Three slot sensors must be set and exchanged from outside a closed linear slide, and their leads led tidily to its motor end; this part holds both, along the bed's side wall. The wall has M3 threads 20 mm above the machine's surface, at 0, 193.5, 393.5 and 587 mm from the one nearest the motor. On the same scale the sensors stand at about 52, 83 and 566 mm, each on two M3 screws 19 mm apart, 29 mm above the surface, and a connector bracket reaches from −44.5 mm with M3 screws at −25.5 and −13.5 mm, at that same height. The leads are 2.5 mm thick. The moving carriage passes 44.5 mm above the surface. Dry rooms, 1,000 a year.

Sensors that can slide anywhere call for a slot, and three leads call for grooves, all running the full length. That is an extrusion: 6063-T6, sawn to 650 mm and drilled in a jig.

The T-slot at 29 mm height takes bought M3 square nuts, 5.5 mm wide, in a 5.8 mm slot behind 1.5 mm lips. Below it a recess sinks the heads of the wall screws, so a sensor or bracket passes over them. It leaves 2 mm of metal under the heads.

Each lead has its own groove, 2.8 mm wide inside with a 2.2 mm mouth, so a 2.5 mm lead snaps in and stays without clips. All this fits in a section 6.5 mm thick. It runs from 2.5 to 34 mm above the machine's surface, 10.5 mm below the passing carriage.

The part in CadQuery (millimetres):

```python
"""Sensor rail. Its back lies on the wall at y = 0; z = 0 is the machine's surface.

x runs from the rail's motor end, so the wall thread nearest the motor is at x = 44.5.
"""

import cadquery as cq

LENGTH = 704
CLEAR = {2: 2.2, 3: 3.4, 4: 4.5, 5: 5.5}
MOTOR_PLATE_T, FRONT_PLATE_T = 9, 7
BASE_X = MOTOR_PLATE_T
BASE_L = LENGTH - MOTOR_PLATE_T - FRONT_PLATE_T
SIDE_HOLES, SIDE_HOLE_Z = (-293.5, -100, 100, 293.5), 20  # M3, from the middle
TRACK_X, TRACK_L, TRACK_T, TRACK_Z = 15, 650, 6.5, (2.5, 34)
TRACK_WEB, TRACK_RECESS = 2, 6.6  # under and round its screws' heads
SLOT_Z, SLOT_W, SLOT_DEEP, SLOT_LIP = 29, 5.8, 5, 1.5  # T-slot for DIN 562 M3 nuts
GROOVE_Z, GROOVE_W, GROOVE_MOUTH, GROOVE_LIP, GROOVE_IN = (5, 9, 13), 2.8, 2.2, 0.6, 2  # a lead snaps into each
SIDES = (-1, 1)


def profile(corners):
    """A face through corners (u, v) or (u, v, radius)."""
    points = [c[:2] for c in corners]
    face = cq.Sketch().polygon([*points, points[0]])
    for c in corners:
        if len(c) > 2:
            corner = cq.selectors.NearestToPointSelector((c[0], c[1], 0))
            face = face.reset().vertices(corner).fillet(c[2])
    return face.reset()


TRACK_SCREWS = [BASE_X + BASE_L / 2 + x for x in SIDE_HOLES]


def track_section():
    """The sensor rail from the wall outward: three grooves for the leads, the recess for its screws, the T-slot."""
    def hollow(z, half):
        """A hollow in the outer face from its upper half: (depth, height above z, radius)."""
        return [(TRACK_T - deep, z + s * high, *r) for s in SIDES for deep, high, *r in half[::-s]]

    mouth, r = GROOVE_MOUTH / 2, GROOVE_W / 2
    groove = [(0, mouth, 0.25), (GROOVE_LIP, mouth), (GROOVE_LIP + r - mouth, r), (GROOVE_IN + r, r, r - 0.1)]
    recess = [(0, TRACK_RECESS / 2, 0.4), (TRACK_T - TRACK_WEB, TRACK_RECESS / 2, 0.4)]
    slot = [(0, CLEAR[3] / 2, 0.4), (SLOT_LIP, CLEAR[3] / 2), (SLOT_LIP, SLOT_W / 2, 0.15), (SLOT_DEEP, SLOT_W / 2, 0.4)]
    return [(0, TRACK_Z[0], 0.4), (TRACK_T, TRACK_Z[0], 0.4), *[c for z in GROOVE_Z for c in hollow(z, groove)],
            *hollow(SIDE_HOLE_Z, recess), *hollow(SLOT_Z, slot), (TRACK_T, TRACK_Z[1], 1), (0, TRACK_Z[1], 0.4)]


track = (
    cq.Workplane("YZ")
    .placeSketch(profile(track_section()))
    .extrude(TRACK_L)
    .copyWorkplane(cq.Workplane("XZ", origin=(-TRACK_X, 0, SIDE_HOLE_Z)))
    .pushPoints([(x, 0) for x in TRACK_SCREWS])
    .hole(CLEAR[3])
)

result = track
```
